We need 40 of these caps a year to close the lower end of a wafer grinder's work spindle, where they keep the bearing's outer ring in its bore and the grease away from a toothed belt below. Measured upward from the housing's lower face, which is 150 mm across with a 110 mm bore and four M5 threads on a 128 mm circle, the ring starts at 20 mm and a lock nut of 92 mm diameter turns between 2 and 20 mm; the shaft is 70 mm thick above that face and 60 mm below it. The preload pushes the ring upward against a shoulder, so the cap bears no working load and must not press on it; the shaft turns at up to 300 rpm in a dry space, and the finished spindle is lowered through a 160 mm hole.

With no working load to carry, the cap can be aluminium 6061-T6, which turns quickly from bar and needs no coating in a dry space.

A spigot of 109.9 mm reaches 19.8 mm up the bore. That leaves 0.2 mm to the bearing ring: it can't drop out, yet tightening the screws doesn't add to the preload. The spigot is hollow, 98 mm inside, so the 92 mm lock nut turns with 3 mm of room all round, and the pocket goes 2 mm below the housing's face to clear the end of the 70 mm shaft step.

Grease is held by a plain gap. The 6 mm thick floor has a bore of 60.6 mm, 0.3 mm off the shaft all round, so nothing rubs or wears as a lip would.

The flange is 150 mm across like the housing, which passes the 160 mm hole, and 8 mm thick, with four 5.5 mm holes drilled on the mill.

The model, in OpenSCAD:

```openscad
// Grease cap.

$fn = 180;

WORK_BEARING = [70, 110, 20];  // bore, outside diameter, width
RING_PLAY = 0.2;
WORK_SPAN = 140;  // between the bearings
WORK_SHAFT_D = 60;  // where it passes through the cap
WORK_D = 150;
WORK_H = 204;
WORK_LIP = 4;  // the housing stands so far above its upper bearing
GREASE_CAP_H = 8;
SEAL_CIRCLE = 128;
CLEAR_M5 = 5.5;  // ISO 273
eps = 0.01;

spigot = WORK_H - WORK_LIP - 2 * WORK_BEARING[2] - WORK_SPAN - RING_PLAY;

module bolt_circle(diameter, count, start = 0) {
    for (k = [0 : count - 1])
        rotate([0, 0, start + 360 * k / count])
            translate([diameter / 2, 0, 0])
                children();
}

// Half section of the cap, with chamfered ends outside and flared ends inside.
module section() {
    flange_r = WORK_D / 2;
    spigot_r = (WORK_BEARING[1] - 0.1) / 2;
    gap_r = (WORK_SHAFT_D + 0.6) / 2;
    bore_r = (WORK_BEARING[1] - 12) / 2;
    lead = 1;
    flare = 0.5;

    polygon([
        // outside, upwards
        [flange_r - lead, -GREASE_CAP_H],
        [flange_r, -GREASE_CAP_H + lead],
        [flange_r, 0],
        [spigot_r, 0],
        [spigot_r, spigot - lead],
        [spigot_r - lead, spigot],
        // inside, downwards
        [bore_r + flare, spigot],
        [bore_r, spigot - flare],
        [bore_r, -2],
        [gap_r, -2],
        [gap_r, -GREASE_CAP_H + flare],
        [gap_r + flare, -GREASE_CAP_H]
    ]);
}

// it retains the lower bearing; a narrow gap round the shaft keeps grease off the belt
difference() {
    rotate_extrude() section();
    bolt_circle(SEAL_CIRCLE, 4, start = 45)
        translate([0, 0, -GREASE_CAP_H - eps])
            cylinder(d = CLEAR_M5, h = GREASE_CAP_H + 2 * eps);
}
```
